Please design the servo's rear cover, which also carries the free side of the swinging bracket. Mm from the output axis: y up, z forward, so this part lies at negative z.
- Middle case: seam z -12.8; outline 20 x 40, y -30 to 10, R2 edges; its room is R8.9 round the axis and ends at y -13.5 in R1.6 corners, x ±8.9. Two sockets, y -8.5 to -0.5, reach back to z -12.5 in side windows that open at the seam.
- Case screws: M2, (±7.5, 7.5), (±7.5, -27.5), heads Ø3.5 x 1.4 seated at z -18.5.
- Motor: Ø17, y -20.25, to z -16.2; brush cap Ø9 and tags to z -17.8; two Ø1 leads arrive from y 5. A 0.2 PET film, glued into this cover, insulates the tags from it.
- Fixed bracket: lies on z -20; M2 screws (±7, -20), tips z -17.
- Idler: bronze bush, z -21.3 to -26.8, bored Ø5 over its last 2 mm and Ø5.3 before that, floating 0.3 each way, kept by a washer and M3 x 6; up to 118 N at z -25.8.

3,000 a year, for dry rooms.

The idler's journal is milled in one with the cover from 6061-T6, so there is no joint to work loose under the bracket.

The stub is Ø4.92, for 0.08 of play. It stands on a Ø8 shoulder 1 mm high and ends at z -27.1, which gives the idler its 0.3 each way. Bored out by the M3 thread, it bends at 118 x 4.8 / 10.1 = 56 MPa at the shoulder.

Inside, the floor lies at z -16.6, 0.4 behind the motor. That leaves 3.4 mm of metal for the bracket's threads, more than the 3 mm the screws enter. Only a trench 10 wide goes deeper, to z -18.5, for brush cap, tags and leads. The film on its floor leaves the tags 0.5.

A half-round lip at the top and two Ø3.14 pegs in the room's lower corners locate the cover. They are 0.8 high and 0.03 clear in radius. The case screws' heads are sunk 1.5, below the face that the bracket lies on.

The model, in CadQuery:

```python
"""Rear cover."""

import cadquery as cq

CASE_W, CASE_H, CASE_L = 20, 40, 40
CASE_R = 2  # long edges
AXIS_DROP = 10  # output axis below the top of the case
CASE_Y = AXIS_DROP - CASE_H / 2  # middle of the outline
FACE_Z = CASE_L / 2
SEAM_Z = -12.8  # rear seam
EDGE = 0.3  # chamfer of outer edges and lead-in of seats
ROOM_R = 8.9  # half the width of the gear room and the board room
LIP_R, LIP_BORE_R, LIP_H = ROOM_R - 0.03, 7.9, 0.8  # lips that locate the covers
CORNER_IN = 2.5  # case screws from the sides
CORNERS = [(x * (CASE_W / 2 - CORNER_IN), CASE_Y + y * (CASE_H / 2 - CORNER_IN)) for x in (-1, 1) for y in (-1, 1)]
CASE_SCREW_Z = -18.5
CASE_SCREW_SINK_D = 3.7
WINDOW_Y = -4.5
CLEAR = {1.6: 1.8, 2: 2.2, 3: 3.2}  # clearance holes
PITCH = {1.6: 0.35, 2: 0.4, 3: 0.5}
TAP_RUN = 0.8  # core hole below a blind thread
# gears: module, teeth
MOTOR_PINION, WHEEL_1 = (0.3, 9), (0.3, 54)
PINION_3, OUTPUT_WHEEL = (0.4, 12), (0.4, 42)
MIDDLE_Y = -OUTPUT_WHEEL[0] * (OUTPUT_WHEEL[1] + PINION_3[1]) / 2
MOTOR_Y = MIDDLE_Y - WHEEL_1[0] * (WHEEL_1[1] + MOTOR_PINION[1]) / 2
STUB_TAP_DEPTH = 6.5
EAR_Y, EAR_R = -13.5, 1.6  # lower end of the board room
PEGS = [(s * (ROOM_R - EAR_R), EAR_Y + EAR_R) for s in (-1, 1)]
PEG_D = 2 * EAR_R - 0.06
REAR_FLOOR_Z, MOTOR_ROOM_R = -16.6, 8.7
TRENCH_W, TRENCH_Y, TRENCH_Z = 10, -7, -18.5  # takes the brush cap and the leads
HORN_T = 2.5
HORN_Z = 22.3
HUB_H = 2
HORN_BACK = 0.5  # the idler's back stands this far past its rim, toward the case
BOLT_CIRCLE = 14  # of horns, legs and webs: the 25T disc horn's pattern
HUB_Z = HORN_Z + HORN_T + HUB_H
IDLER_FLOAT = 0.3  # each way, for the span of the bent bracket
BUSH_BORE = 5
BUSH_FLANGE_T = 0.5
IDLER_PLAY = 0.08
IDLER_STUB_D, IDLER_SHOULDER_D = BUSH_BORE - IDLER_PLAY, 8
IDLER_SHOULDER_H, IDLER_END_Z = HORN_Z - HORN_BACK - BUSH_FLANGE_T - IDLER_FLOAT - FACE_Z, HUB_Z + IDLER_FLOAT
MOUNT_Y = -20  # the fixed legs' pattern below the axis
MOUNT_HOLES = [(s * BOLT_CIRCLE / 2, MOUNT_Y) for s in (-1, 1)]


def turned(*points):
    """A solid from its half section, (diameter, z) point by point, revolved about z."""
    section = cq.Workplane("XZ").polyline([(d / 2, z) for d, z in points]).close()
    return section.revolve(360, (0, 0, 0), (0, 1, 0))


def level(z):
    return cq.Workplane("XY", origin=(0, 0, z))


def stadium(z, radius, top_y, bottom_y):
    """A solid to cut an upright slot from the seam down to level z."""
    outline = level(SEAM_Z).center(0, (top_y + bottom_y) / 2).slot2D(top_y - bottom_y + 2 * radius, 2 * radius, 90)
    return outline.extrude(z - SEAM_Z)


cover = (
    level(-FACE_Z)
    .center(0, CASE_Y)
    .box(CASE_W, CASE_H, SEAM_Z + FACE_Z, centered=(True, True, False))
    .edges("|Z")
    .fillet(CASE_R)
    .faces("<Z")
    .edges()
    .chamfer(EDGE)
)

# idler stub
shoulder = -FACE_Z - IDLER_SHOULDER_H
cover = cover.union(
    turned((0, -FACE_Z), (IDLER_SHOULDER_D, -FACE_Z), (IDLER_SHOULDER_D, shoulder), (IDLER_STUB_D, shoulder),
           (IDLER_STUB_D, EDGE - IDLER_END_Z), (IDLER_STUB_D - 2 * EDGE, -IDLER_END_Z), (0, -IDLER_END_Z))
)
# blind thread with its core hole and drill point beyond
core = 3 - PITCH[3]
thread_end = -IDLER_END_Z + STUB_TAP_DEPTH
core_end = thread_end + TAP_RUN
cover = cover.cut(
    turned((0, -IDLER_END_Z), (3, -IDLER_END_Z), (3, thread_end), (core, thread_end),
           (core, core_end), (0, core_end + 0.18 * core))
)

# lip and pegs that enter the board room
lip = (
    level(SEAM_Z)
    .moveTo(LIP_R, 0)
    .threePointArc((0, LIP_R), (-LIP_R, 0))
    .lineTo(-LIP_BORE_R, 0)
    .threePointArc((0, LIP_BORE_R), (LIP_BORE_R, 0))
    .close()
    .extrude(LIP_H)
)
pegs = level(SEAM_Z).pushPoints(PEGS).circle(PEG_D / 2).extrude(LIP_H)
cover = cover.union(lip).union(pegs).faces(">Z").edges().chamfer(EDGE)

# room for the leads and the motor's end
cover = (
    cover
    .cut(stadium(REAR_FLOOR_Z, LIP_BORE_R, 0, WINDOW_Y / 2))
    .cut(level(SEAM_Z).center(0, MOTOR_Y).circle(MOTOR_ROOM_R).extrude(REAR_FLOOR_Z - SEAM_Z))
    .cut(stadium(TRENCH_Z, TRENCH_W / 2, TRENCH_Y, MOTOR_Y))
)

# case screws and mounting holes
cover = (
    cover
    .cut(level(-FACE_Z).pushPoints(CORNERS).circle(CLEAR[2] / 2).extrude(SEAM_Z + FACE_Z))
    .cut(level(-FACE_Z).pushPoints(CORNERS).circle(CASE_SCREW_SINK_D / 2).extrude(CASE_SCREW_Z + FACE_Z))
    .cut(level(-FACE_Z).pushPoints(MOUNT_HOLES).circle(1).extrude(REAR_FLOOR_Z + FACE_Z))
)

result = cover
```
